Kettlebells and dumbbells stand in a row along each side of a storage rack, partly on its base rail and partly on this shelf. Origin: the rail's outer face is x = 0, its mid-height z = 0, its middle y = 0.

- The rail is 40 mm square, so its top is at z = 20 and its inner face at x = -40.
- M10 bolts pass through the rail at y = ±36 and ±140, z = 0, with 20 mm washers.
- Rubber feet on the rail begin at y = ±188 and rise above its top.
- The standing area, rail included, must be at least 330 x 90 mm and level.
- Load: 295 N anywhere on the shelf, without yielding at 1.5 times.
- Weights must not slide off outward.
- Room: out to x = 100; the floor is at z = -32.
- 40,000 a year, used in damp garages.

One blank of 3 mm S235 with two bends does the job: a leg down against the rail, a deck level with the rail's top, and a lip up at the outer edge. At this number a die pierces and crops the blank, and a brake bends it with a 3 mm inside radius.

The deck reaches x = 70. With the rail that gives 107 up to the lip. The length of 374 fits between the feet. The lip rises 13 above the deck, stops weights sliding off and stiffens the free edge; its corners are rounded to 8.

For the worst case I put all 295 N at the lip. That gives 19 N m, and over 100 mm of leg, less a 10.5 hole, 144 MPa, or 216 at 1.5 times, just inside S235. The leg runs 15 below the bolts to press on the rail. The washers lie on flat metal, below the bend. The shelf is powder coated.

CAD program (CadQuery, mm):

```python
"""Shelf. The leg lies on x = 0 with its holes at z = 0; the deck is level with the top of the base tube."""

import cadquery as cq

TUBE = 40
HALF = TUBE / 2
HOLE = 10.5  # ISO 273 fine, for M10
END_PITCH = 72  # between the two inner bolts
OUTER_PITCH = 280
INNER_BOLTS = (-END_PITCH / 2, END_PITCH / 2)
OUTER_BOLTS = (-OUTER_PITCH / 2, OUTER_PITCH / 2)
BASE_HOLES = sorted(INNER_BOLTS + OUTER_BOLTS)
SHELF_L, SHELF_W, SHELF_T = 374, 70, 3
LIP_H, LIP_R = 16, 8
LEG_DROP, LEG_R = 15, 5  # the leg ends this far under its bolts
BEND_R = 3

under, outer_r = HALF - SHELF_T, BEND_R + SHELF_T

shelf = (
    cq.Workplane("XZ")
    .moveTo(0, -LEG_DROP)
    .lineTo(SHELF_T, -LEG_DROP)
    .lineTo(SHELF_T, under - BEND_R)
    .tangentArcPoint((BEND_R, BEND_R))
    .lineTo(SHELF_W - outer_r, under)
    .tangentArcPoint((outer_r, outer_r))
    .lineTo(SHELF_W, under + LIP_H)
    .lineTo(SHELF_W - SHELF_T, under + LIP_H)
    .lineTo(SHELF_W - SHELF_T, HALF + BEND_R)
    .tangentArcPoint((-BEND_R, -BEND_R))
    .lineTo(outer_r, HALF)
    .tangentArcPoint((-outer_r, -outer_r))
    .close()
    .extrude(SHELF_L / 2, both=True)
)
shelf = shelf.edges("|X").edges(">Z").fillet(LIP_R)
shelf = shelf.edges("|X").edges("<Z").fillet(LEG_R)

holes = (
    cq.Workplane("YZ")
    .pushPoints([(y, 0) for y in BASE_HOLES])
    .circle(HOLE / 2)
    .extrude(SHELF_T)
)

result = shelf.cut(holes)
```
